Mounting base of a three-pole contactor. Datum: panel face z = 0, x across, y up, origin central.

- Four M6 panel screws, 96 to 110 mm apart in x, 130 in y.
- Carries a magnet core 98 x 36 mm, its back at z = 5.8, on two rubber cushions 6 x 41 mm at x = ±36, squeezed to 3.6 mm. They push back with about 320 N in all.
- A housing lands at z = 14, 91.4 x 95.6 mm inside. Four 3.5 mm thread-forming screws at (±54, ±44.3) reach 8 mm below that plane. It must be centred before the armature enters the coil.
- Coil terminals at x = -17.5 and 15.5, y = 69.5 need a backing at z = 28 against a screwdriver's push.
- The coil's arm carries them in over the upper end. Its crossbar spans x = -30.8 to 38.1 and y = 51.5 to 57.5, at z = 34.2 to 36. From it two tabs, 9 mm wide at x = -26.3 and 6.7, and a rating tag, 15.5 mm wide at x = 30.3, run out to the upper edge; their backs are at z = 33 and 28.3.
- Terminal blocks start at z = 40 beyond y = ±50.
- Footprint up to 135 x 175 mm. Flame-retardant insulation.
- 30,000 a year.

The base must insulate, resist flame and stay stiff under 320 N of cushion force, so I injection mould it in PA6-GF30 V0, cored from behind so that one straight pull frees it.

The core's back at 5.8 less 3.6 mm of squeezed cushion puts the well's floor at 2.2 mm. The well is 98.4 x 36.4 mm at its mouth and locates the core. Eight spigots, 5 mm high with 6° of taper, stand 0.1 mm inside the housing's walls at their roots, so the housing centres itself as it comes down.

The panel slots are 14.5 x 6.7 mm and cover the whole range of screw spacing. Round most of each slot the plastic is solid down to the panel, so the screws don't bend a hollow flange. The housing screws get 2.8 mm pilots, 8.8 mm deep. Two end boxes rise to 39.7 mm, just behind the terminal blocks. The upper one is cut into bays with a floor at 28 mm that backs the coil terminals.

CAD program (CadQuery, mm):

```python
"""Base."""

import cadquery as cq

DRAFT, WALL, PLAY, SLIP = 0.5, 2.5, 0.3, 0.1  # PLAY and SLIP: a side, for running and for slip fits
SIDES = (1, -1)
BASE, BASE_Z = (120, 156), 8
PLINTH, PLINTH_Z = (118, 101.6), 14
MOUNT_SLOT, MOUNT_AT = (14.5, 6.7), (51.5, 65)  # four M6 panel screws on 96 to 110 x 130; 6.5 clear after draft
MOUNT_PAD, MOUNT_PAD_X = (18, 14), 48  # solid down to the panel round most of each slot
CHANNELS, CHANNEL_Z = ((62, 17), (37.5, 17), (-40.5, 14), (-62, 17)), 4  # middle, width
END_BOX_W, END_BOX_Z, BAY_Z = 82, 39.7, 28
BAY_RIBS = ((-40, 1.4), (-10.2, 5), (21, 2), (39.6, 2.2))  # x, width
TONGUE_SLOTS, TONGUE_SLOT_W, TONGUE_Z, NICKS = (-17.5, -2.3), 5.5, 14, (-33.5, 22)
EJECTOR_MARKS, EJECTOR_X, EJECTOR_DEPTH = ((4, 73), (5.5, 55.5)), 47.5, 0.2  # diameter, y
SPIGOT, SPIGOT_AT, SPIGOT_H = (12, 2), 36, 5
BACK_RIBS, BACK_RIB, BASE_BOSS, BASE_PILOT, BASE_PILOT_DEPTH = (-28, 10, 28), 1.8, (9, 10), 2.8, 8.8
CORE_L = 84
STACK = 36
OUTER_LEG = 12
OVER_EARS = 98
LEG_X = (CORE_L - OUTER_LEG) / 2
CUSHION = (6, 41, 4)
WELL_Z = 2.2
CROSSBAR_Y = 54.5
COIL_TERMINALS = (-17.5, 15.5)
TERMINAL_W = 8
TAB_W, TAB_Z = 9, 33
TABS = [x - (TERMINAL_W + TAB_W) / 2 - PLAY for x in COIL_TERMINALS]
BODY = (96.4, 100.6)
HOUSING_SCREW_AT = (54, 44.3)
MIDDLE = [(0, 0)]
END_BOX = (END_BOX_W, (BASE[1] - PLINTH[1]) / 2)
END_BOX_Y = (BASE[1] + PLINTH[1]) / 4


def placed(feature, places, z):
    """Copies of a feature at the places, at height z."""
    return (
        cq.Workplane("XY", origin=(0, 0, z))
        .pushPoints(places)
        .eachpoint(lambda loc: feature.val().moved(loc))
    )


def pad(size, places, start, end, radius=0, draft=DRAFT):
    """Rectangles (w, h) or circles (d), sketched at start and extruded to end; they narrow by the draft."""
    if not isinstance(size, tuple):
        outline = cq.Sketch().circle(size / 2)
    elif radius:
        outline = cq.Sketch().rect(*size).vertices().fillet(radius)
    else:
        outline = cq.Sketch().rect(*size)
    feature = cq.Workplane("XY").placeSketch(outline).extrude(abs(end - start), taper=draft)
    if end < start:
        feature = feature.rotate((0, 0, 0), (1, 0, 0), 180)
    return placed(feature, places, start)


def grown(size, by):
    return (size[0] + 2 * by, size[1] + 2 * by)


def four(x, y):
    return [(a * x, b * y) for a in SIDES for b in SIDES]


def base_hollows():
    """All that is cored out of the base from behind."""
    hollows = (
        pad(grown(BASE, -WALL), MIDDLE, 0, CHANNEL_Z, 1)
        .union(pad(grown(PLINTH, -WALL), MIDDLE, 0, PLINTH_Z - WALL, 1))
        .union(pad(grown((END_BOX_W, BASE[1]), -WALL), MIDDLE, 0, PLINTH_Z - WALL))
        .union(pad(grown(END_BOX, -WALL), [(0, END_BOX_Y)], 0, BAY_Z - WALL))
        .union(pad(grown(END_BOX, -WALL), [(0, -END_BOX_Y)], 0, END_BOX_Z - WALL))
        .cut(pad(grown((OVER_EARS, CUSHION[1]), WALL + PLAY), MIDDLE, PLINTH_Z, 0, 2))
        .cut(pad((BACK_RIB, BASE[1]), [(x, 0) for x in BACK_RIBS], END_BOX_Z, 0))
        .cut(pad((BASE[0], BACK_RIB), [(0, s * STACK / 2) for s in SIDES], PLINTH_Z, 0))
        .cut(pad(BASE_BOSS, four(*HOUSING_SCREW_AT), PLINTH_Z, 0, 2))
    )
    for y, width in CHANNELS:
        hollows = hollows.union(pad((BASE[0] + 2, width), [(0, y)], 0, CHANNEL_Z))
    return (
        hollows.cut(pad(MOUNT_PAD, four(MOUNT_PAD_X, MOUNT_AT[1]), CHANNEL_Z, 0, 1))
        .union(pad((END_BOX_W - 2 * WALL, 8), [(0, BASE[1] / 2)], 0, 2))
        .union(pad((2, 8), [(x, BASE[1] / 2) for x in NICKS], 0, CHANNEL_Z))
        .union(pad((TONGUE_SLOT_W, 8), [(x, BASE[1] / 2) for x in TONGUE_SLOTS], 0, TONGUE_Z))
    )


def mount_slot():
    """One slot for a panel screw, from z = 0 down; it narrows by the draft."""
    r = MOUNT_SLOT[1] / 2
    a = MOUNT_SLOT[0] / 2 - r
    return (
        cq.Workplane("XY")
        .moveTo(-a, -r)
        .lineTo(a, -r)
        .threePointArc((a + r, 0), (a, r))
        .lineTo(-a, r)
        .threePointArc((-a - r, 0), (-a, -r))
        .close()
        .extrude(BASE_Z, taper=DRAFT)
        .rotate((0, 0, 0), (1, 0, 0), 180)
    )


base = pad(BASE, MIDDLE, 0, BASE_Z, 3).faces(">Z").edges().fillet(0.6)
base = base.union(pad(grown(PLINTH, 0.2), MIDDLE, BASE_Z, PLINTH_Z, 1))
base = base.union(pad(END_BOX, [(0, s * END_BOX_Y) for s in SIDES], 0, END_BOX_Z))

# Bays for the coil's terminals and tag
for (left, a), (right, b) in zip(BAY_RIBS, BAY_RIBS[1:]):
    start, end = left + a / 2, right - b / 2
    base = base.cut(pad((end - start, END_BOX[1] + 2), [((start + end) / 2, END_BOX_Y)], END_BOX_Z, BAY_Z))
base = (
    base.cut(pad((END_BOX_W - 8, 11), [(0, CROSSBAR_Y)], END_BOX_Z, BAY_Z))
    .union(pad((TAB_W, 2), [(x, BASE[1] / 2 - 1.3) for x in TABS], BAY_Z, TAB_Z - PLAY))
    .cut(pad((3, END_BOX[1] + 2), [(BAY_RIBS[2][0], END_BOX_Y)], END_BOX_Z, END_BOX_Z - 3))
    .cut(base_hollows())
)

# Well for the core and its cushions
base = base.cut(pad(grown((OVER_EARS, STACK), 2 * SLIP), MIDDLE, PLINTH_Z, WELL_Z))
base = base.cut(pad(grown(CUSHION, PLAY), [(s * LEG_X, 0) for s in SIDES], PLINTH_Z, WELL_Z))

base = base.cut(placed(mount_slot(), four(*MOUNT_AT), BASE_Z))
base = base.cut(pad(BASE_PILOT, four(*HOUSING_SCREW_AT), PLINTH_Z, PLINTH_Z - BASE_PILOT_DEPTH))
for diameter, y in EJECTOR_MARKS:
    base = base.cut(pad(diameter, four(EJECTOR_X, y), BASE_Z, BASE_Z - EJECTOR_DEPTH))

# Tapered spigots centre the housing before the armature reaches the coil
x, y = (side / 2 - WALL - SLIP - SPIGOT[1] / 2 for side in BODY)
base = base.union(pad(SPIGOT, four(SPIGOT_AT, y), PLINTH_Z, PLINTH_Z + SPIGOT_H, draft=6))
base = base.union(pad(SPIGOT[::-1], four(x, SPIGOT_AT), PLINTH_Z, PLINTH_Z + SPIGOT_H, draft=6))

result = base
```
